This is the visible face of a shallow keyboard drawer in a machine's desk, pulled by hand with about 50 N. It closes an opening of 560 x 56 mm in the desk's flat front, and behind it sits a sheet-metal tray 510 mm wide and 44 mm high, centred sideways and with its underside 24 mm below the opening's middle, whose front edge ends 10.5 mm ahead of the desk's face when the drawer is shut. A bought flush pull clips into its middle and needs a cut-out of 110 x 44 mm in a panel about 1.5 mm thick; the workshop is dusty, fingers touch every edge, and 200 are needed a year.

The pull's catches ask for a panel of 1.5 mm, so the front is DC01 sheet of 1.52 mm. A flat plate that thin would be limp and show a raw edge, so all four sides are bent back into a shallow pan.

The pan measures 570 x 66 mm and laps the opening by 5 mm on every side. Its flanges are 12 mm deep. The tray's front edge then lands on the inside of the face, where it is welded, just as the flanges meet the desk. That closes the gap against dust, but for the corners.

The corners stay open, which lets the brake bend all four flanges from one flat blank without a corner weld. But they leave the flanges' cut ends bare where fingers touch, and straight from the laser these would be sharp. All cut edges are therefore deburred and rounded to at least 0.3 mm, on the flat blank before it is bent. The pull's cut-out, with 2 mm corner radii, is cut by laser together with the outline.

CAD program (FreeCAD, mm):

```python
"""Drawer front. The origin is the middle of its outer face, 12 ahead of the desk's face; +Y points into the desk and Z up.
All cut edges are deburred and rounded to at least 0.3 before bending; the rounding isn't drawn."""

import FreeCAD as App
import Part
from FreeCAD import Vector

SKIN = 1.52
BEND_R = 2
DRAWER_W = 570
DRAWER_H = 66
DRAWER_D = 12
PULL_W, PULL_H = 118, 54


def windows(width, height, length, radius=2):
    box = Part.makeBox(width, length, height, Vector(-width / 2, 0, -height / 2))
    corners = [e for e in box.Edges if abs(e.CenterOfMass.y - length / 2) < 1e-6]
    return box.makeFillet(radius, corners)


def block(width, y, depth, length, radius):
    """A block from y to depth, centred on the Z axis, with its two upright edges at y rounded."""
    box = Part.makeBox(width, depth - y, length, Vector(-width / 2, y, -length / 2))
    bends = [e for e in box.Edges
             if abs(e.CenterOfMass.y - y) < 1e-6 and abs(e.CenterOfMass.z) < 1e-6]
    return box.makeFillet(radius, bends)


def folded(width, depth, thickness, length, radius=BEND_R):
    """Sheet bent to a channel along Z that opens toward +y; radius is the inside radius."""
    outside = block(width, 0, depth, length, radius + thickness)
    inside = block(width - 2 * thickness, thickness, depth, length, radius)
    return outside.cut(inside)


def pan(width, height, depth):
    """A front on y = 0 with four flanges toward +y and open corners."""
    corner = BEND_R + SKIN
    sides = folded(width, depth, SKIN, height - 2 * corner)
    top_bottom = folded(height, depth, SKIN, width - 2 * corner)
    top_bottom = top_bottom.rotated(Vector(0, 0, 0), Vector(0, 1, 0), 90)
    return sides.fuse(top_bottom).removeSplitter()


part = pan(DRAWER_W, DRAWER_H, DRAWER_D)
part = part.cut(windows(PULL_W - 8, PULL_H - 10, SKIN))

result = part
Part.show(result)
```
